Instruments hang under a 25 mm steel bar on an underwater vehicle, each in a block that reaches up to 1 mm below the bar's axis. We need the piece that closes over the top of the bar and draws block and bar together. The block is 25 mm wide along the bar and has two M5 threads, 26 mm either side of the axis and 14.5 mm deep. The heaviest instrument weighs 2.1 kg and may be jolted at 3 g, about 60 N. Its middle hangs 83 mm below the bar's axis, and a 6 mm dowel keys its block to the bar. The piece must not scratch the polished bar or corrode in sea water. Each vehicle takes two, so 30 a year.

Acetal suits a clamp on polished steel: it doesn't scratch, rust or swell much in water. At 30 a year I mill it from plate and then drill it in a jig.

The cap is a half ring with two ears, 63 mm across and 25 mm wide like the block. Its faces lie on the bar's axis, so 1 mm stays open above the block and the screws really squeeze the bar. Over the bar 5.5 mm of material remains.

The ears are 6 mm thick, so an M5 x 20 screw gets 13 mm of thread in the block. With 500 N in each screw, the ear bends with 500 x 8.5 N mm on 150 mm³, or 28 MPa, well under acetal's yield of about 65. Two such screws pull with 1000 N, far more than the 60 N jolt. Their grip alone doesn't stop the heaviest instrument from turning round the bar: with a friction of 0.15 it holds 0.15 x 2 x 1000 N x 12.5 mm, or 3.8 N m, and a jolt fore and aft makes 60 N x 83 mm, or 5 N m. The dowel in its block has to take that, so it mustn't be left out. The inner corner of each ear has a 5.2 mm radius, about the largest that still leaves the screw head a flat seat.

The model, in OpenSCAD:

```openscad
// Clamp cap. The bar's axis is the z axis, and the top of the cap faces +y.

$fn = 96;

TUBE_D = 25;
TUBE_R = TUBE_D / 2;
CLAMP_W = 25;
CLAMP_SCREW = 26;
CLAMP_HALF = 31.5;
SCREW_HOLE_D = 5.5;
FLANGE_H = 6;
SIDES = [1, -1];
eps = 0.2;

function xy(p) = [p[0], p[1]];
function unit(v) = v / norm(v);

// The arc that rounds corner p, between its neighbours a and b.
function corner(a, p, b, r) =
    r == 0 ? [p] :
    let (
        u = unit(a - p),
        v = unit(b - p),
        half = acos(u * v) / 2,
        centre = p + unit(u + v) * r / sin(half),
        first = p + u * r / tan(half) - centre,
        start = atan2(first[1], first[0]),
        turn = -sign(cross(u, v)) * (180 - 2 * half),
        steps = ceil($fn * abs(turn) / 360)
    )
    [for (i = [0 : steps])
        let (t = start + turn * i / steps)
        centre + r * [cos(t), sin(t)]];

// A closed sketch; the third number rounds that corner.
module outline(points) {
    n = len(points);
    polygon([
        for (i = [0 : n - 1])
            each corner(
                xy(points[(i + n - 1) % n]),
                xy(points[i]),
                xy(points[(i + 1) % n]),
                points[i][2]
            )
    ]);
}

module clamp_cap_holes() {
    for (s = SIDES)
        translate([s * CLAMP_SCREW, FLANGE_H + eps, CLAMP_W / 2])
            rotate([90, 0, 0])
                cylinder(d = SCREW_HOLE_D, h = FLANGE_H + 2 * eps);
}

module clamp_cap() {
    difference() {
        linear_extrude(height = CLAMP_W)
            difference() {
                outline([
                    [-CLAMP_HALF, 0, 0],
                    [CLAMP_HALF, 0, 0],
                    [CLAMP_HALF, FLANGE_H, 1],
                    [17.5, FLANGE_H, 5.2],
                    [14, 18, 10],
                    [-14, 18, 10],
                    [-17.5, FLANGE_H, 5.2],
                    [-CLAMP_HALF, FLANGE_H, 1]
                ]);
                circle(r = TUBE_R);
            }
        clamp_cap_holes();
    }
}

clamp_cap();
```
